- Three sleeved cable bundles rise through a steel pipe in a robot's base. Above it the robot turns 180° either way, so the bundles twist and rub. This part gives them a surface to slip on.
- The pipe is fixed, with a 100 mm bore, 234 mm long, and open at both ends. Its top rim is about 105 mm across.
- At the top the bundles lean over sideways and drag on the mouth. At the bottom they come in from one side, through an opening as wide as the pipe's bore.
- Leave the bundles at least 85 mm of clear bore.
- It must not turn with the cables or slip down the pipe, and it goes in from above.
- Anything above the rim must stay within 150 mm diameter.
- Dry, no grease. 1,000 a year.

Twist is harmless if it spreads over the bundles' whole free length, and harmful if they stick at one point. So the liner has to be slippery and free of edges. Acetal slides well dry and turns cleanly from tube, with no mould to pay for.

The outside is 100.1 mm for a 100 mm bore. That light press holds it at first, but not for good. A 126 mm collar, 15 mm high, rests on the pipe's rim and stops it from sliding down.

With the press alone, the liner could come loose and turn with the cables. Over 100 mm, acetal shrinks about 0.01 mm more than steel for each degree of cooling, so 10 °C below the fitting temperature the 0.1 mm press is gone, and creep takes its share as well. So the liner has a lug right under the collar, 8 mm wide, 4 mm high and 2 mm proud of the 100.1 mm outside, which drops into a slot in the pipe's rim. Turning leaves a ring there, and a short milling cut takes away all of it but the lug.

I ask the pipe's designer for that slot: 8.2 mm wide, 5 mm deep and right through the wall, which is only 2.3 mm thick at the rim. The spare 1 mm of depth lets the collar still rest on the rim. The slot's outer edges must be rounded, because a seal's lip slides over them at assembly, before the liner goes in.

A 92 mm bore leaves a wall of about 4 mm. The upper mouth flares with a 15 mm radius through the collar's full height, since the bundles lean hardest there. Below, the wall has room only for a 2.5 mm radius, enough to take the edge off.

The liner runs the pipe's full 234 mm, so no cable touches steel inside it.

CAD program (CadQuery, mm):

```python
"""Pipe liner."""

import cadquery as cq

LEAD_IN = 0.5

J1_SEAT = 194
PIPE_BORE, PIPE_Z = 100, 170
PIPE_LENGTH = J1_SEAT - PIPE_Z + 180 + 30
LINER_BORE, LINER_BELL, LINER_NOSE = 92, 15, 2.5
LINER_R = (PIPE_BORE + 0.1) / 2
COLLAR_R = LINER_BORE / 2 + LINER_BELL + 2
LINER_LENGTH = PIPE_LENGTH + LINER_BELL
LUG_WIDTH, LUG_HEIGHT, LUG_PROUD = 8, 4, 2  # under the collar, in a slot of the pipe's rim: it keeps the liner from turning once the press is gone

bore_r = LINER_BORE / 2

liner = (
    cq.Workplane("XZ")
    .moveTo(LINER_R - LEAD_IN, 0)
    .lineTo(LINER_R, LEAD_IN)
    .lineTo(LINER_R, PIPE_LENGTH)
    .lineTo(COLLAR_R - LEAD_IN, PIPE_LENGTH)
    .lineTo(COLLAR_R, PIPE_LENGTH + LEAD_IN)
    .lineTo(COLLAR_R, LINER_LENGTH - LEAD_IN)
    .lineTo(COLLAR_R - LEAD_IN, LINER_LENGTH)
    .lineTo(bore_r + LINER_BELL, LINER_LENGTH)
    .tangentArcPoint((bore_r, LINER_LENGTH - LINER_BELL), relative=False)
    .lineTo(bore_r, LINER_NOSE)
    .tangentArcPoint((bore_r + LINER_NOSE, 0), relative=False)
    .close()
    .revolve(360, (0, 0), (0, 1))
)

# The lug's block reaches 2 into the wall and 1 into the collar, so that it joins both
lug = cq.Workplane("XY").box(2 * LUG_PROUD, LUG_WIDTH, LUG_HEIGHT + 1).translate((LINER_R, 0, PIPE_LENGTH + (1 - LUG_HEIGHT) / 2))

result = liner.union(lug)
```
